The pedestal of a cutting robot is a square steel column, 500 mm across, welded onto a 15 mm floor plate. Its walls are 10 mm thick. I need a stiffener for the foot of each wall, inside the column, at the middle of the side. It ties the wall to the floor plate.

Take the wall's inner face and the floor plate's top as datum. A round hole in the plate begins 140 mm from the wall and must stay open. The top plate's underside is 431 mm up; it goes on last and must rest on the walls alone. A weld with a leg of up to 10 mm already runs along the corner between wall and plate.

When the arm brakes hard, one wall pulls upward with about 10 kN. The column stands indoors. We need 800 a year.

The stiffener has to bring 10 kN from a wall into the floor plate and stay clear of the hole and the top plate. A flat gusset does that. It is laser-cut from 10 mm S235, the same thickness as the wall, so it welds without trouble and needs no bending or machining.

It is 120 mm wide at the floor, which leaves 20 mm to the hole, and tapers to 40 mm at the top, where little force is left to carry. It is 391 mm high and so ends 40 mm below the top plate, which can settle on the walls.

The inner corner is cut off by 15 mm each way, so the gusset passes over the existing weld. That leaves 376 mm of edge along the wall. Even if one gusset took the whole pull, its foot, 105 × 10 mm with the pull 67.5 mm off its middle, would see 10,000 / 1,050 + 10,000 × 67.5 / 18,375 = 46 MPa.

CAD program (build123d, mm):

```python
"""Column rib, lying flat: x runs inward from the wall's inner face, y up from the floor plate's top, z through the thickness."""

import math
from collections import namedtuple
from build123d import *

LEAD_IN = 0.5


def polar(radius, angle, about=(0, 0)):
    return about[0] + radius * math.cos(math.radians(angle)), about[1] + radius * math.sin(math.radians(angle))


COLUMN_H = 431
COLUMN_T = 10
PLANES = {"X": Plane.YZ, "Y": Plane.XZ, "Z": Plane.XY}


def point(axis, spot, level):
    """A spot gives the two other coordinates, in the order x, y, z."""
    xyz = list(spot[:2])
    xyz.insert("XYZ".index(axis[-1]), level)
    return Vector(*xyz)


def outward(side):
    return point(side, (0, 0), -1 if side[0] == "-" else 1)


def facing(side, spot, level):
    """A place whose z looks toward that side."""
    return Plane(point(side, spot, level), PLANES[side[-1]].x_dir, outward(side)).location


def belt(circles):
    """The arcs of a band laid anticlockwise round circles (u, v, r), as (centre, r, first angle, sweep); r < 0 is a hollow corner."""
    if len(circles) == 1:
        return [(circles[0][:2], circles[0][2], a, 180) for a in (0, 180)]
    normals = [math.degrees(math.atan2(b[1] - a[1], b[0] - a[0]) - math.acos((a[2] - b[2]) / math.dist(a[:2], b[:2]))) for a, b in zip(circles, [*circles[1:], circles[0]])]
    return [(c[:2], c[2], normals[k - 1], (normals[k] - normals[k - 1]) % 360 - 360 * (c[2] < 0)) for k, c in enumerate(circles)]


def outline(circles, axis="Z", level=0):
    arcs = [[polar(r, first + sweep * f, centre) for f in (0, 0.5, 1)] for centre, r, first, sweep in belt(circles)]
    with BuildSketch(PLANES[axis].offset(-level if axis == "Y" else level)) as sketch:
        if len(circles) == 1:
            with Locations(circles[0][:2]):
                Circle(circles[0][2])
        else:
            with BuildLine():
                for k, arc in enumerate(arcs):
                    Line(arcs[k - 1][2], arc[0])
                    if math.dist(arc[0], arc[1]) > 1e-6:
                        ThreePointArc(*arc)
            make_face()
    return sketch.sketch.face()


def prism(axis, circles, start, end, draft=0, edge=0):
    """An outline drawn from start to end along an axis, narrowing by the draft, with its far edge rounded."""
    way, face = point(axis, (0, 0), math.copysign(1, end - start)), outline(circles, axis, start)
    with BuildPart() as part:
        extrude(face if face.normal_at().dot(way) > 0 else -face, abs(end - start), taper=draft)
        if edge:
            fillet(part.faces().sort_by(Axis((0, 0, 0), way))[-1].edges(), edge)
    return part.part


def spun(points, side="+Z", spot=(0, 0)):
    """A body of revolution from points (r, level) or (r, level, corner radius)."""
    with BuildPart() as part:
        with BuildSketch(Plane.XZ) as sketch:
            with BuildLine():
                Polyline(*[p[:2] for p in points], close=True)
            make_face()
            for r, z, radius in (p for p in points if len(p) == 3):
                fillet(sketch.vertices().sort_by_distance((r, z, 0))[0], radius)
        revolve(axis=Axis.Z)
    return part.part.moved(facing(side, spot, 0))


def pilot(cut):
    """Diameter, depth and point angle of the drill that opens a hole."""
    depth = abs(cut.end - cut.start)
    if cut.kind == "tapped":
        return round(cut.d - cut.pitch + 0.01, 1), cut.deep or depth + 3 * cut.pitch, 140 if cut.d <= 16 else 180
    if cut.kind == "reamed":
        return cut.d - 0.2, depth + 1, 140
    return cut.d, depth, 140 if cut.kind == "drilled" else 180


def machine(cuts):
    """Takes the features out of the part that is being built."""
    tools = []
    for cut in cuts:
        if cut.kind == "milled":
            tools.append(prism(cut.side[1], cut.spots, cut.start, cut.end))
            continue
        r, depth, (drill, deep, angle) = cut.d / 2, abs(cut.end - cut.start), pilot(cut)
        mouth = [(r + LEAD_IN, 0), (r, -LEAD_IN)] if cut.kind == "bored" else [(r, 0)]
        below = [(drill / 2, -depth), (drill / 2, -deep)] if deep > depth else []
        hole = spun([(0, 0), *mouth, (r, -depth), *below, (0, -deep - round(drill / 2 / math.tan(math.radians(angle / 2)), 3))])
        tools += [hole.moved(facing(cut.side, spot, cut.start)) for spot in cut.spots]
    if tools:
        add(tools, mode=Mode.SUBTRACT)


Flat = namedtuple("Flat", "thick outline windows holes cuts", defaults=((), (), ()))
COLUMN_RIB = Flat(COLUMN_T, [(15, 0, 0), (120, 0, 0), (40, COLUMN_H - 40, 0), (0, COLUMN_H - 40, 0), (0, 15, 0)])
flat = COLUMN_RIB

with BuildPart() as part:
    with BuildSketch():
        add(outline(flat.outline))
        for window in flat.windows:
            add(outline(window), mode=Mode.SUBTRACT)
        for d, spots in flat.holes:
            with Locations(*spots):
                Circle(d / 2, mode=Mode.SUBTRACT)
    extrude(amount=flat.thick, dir=(0, 0, 1))
    machine(flat.cuts)

result = part.part
```
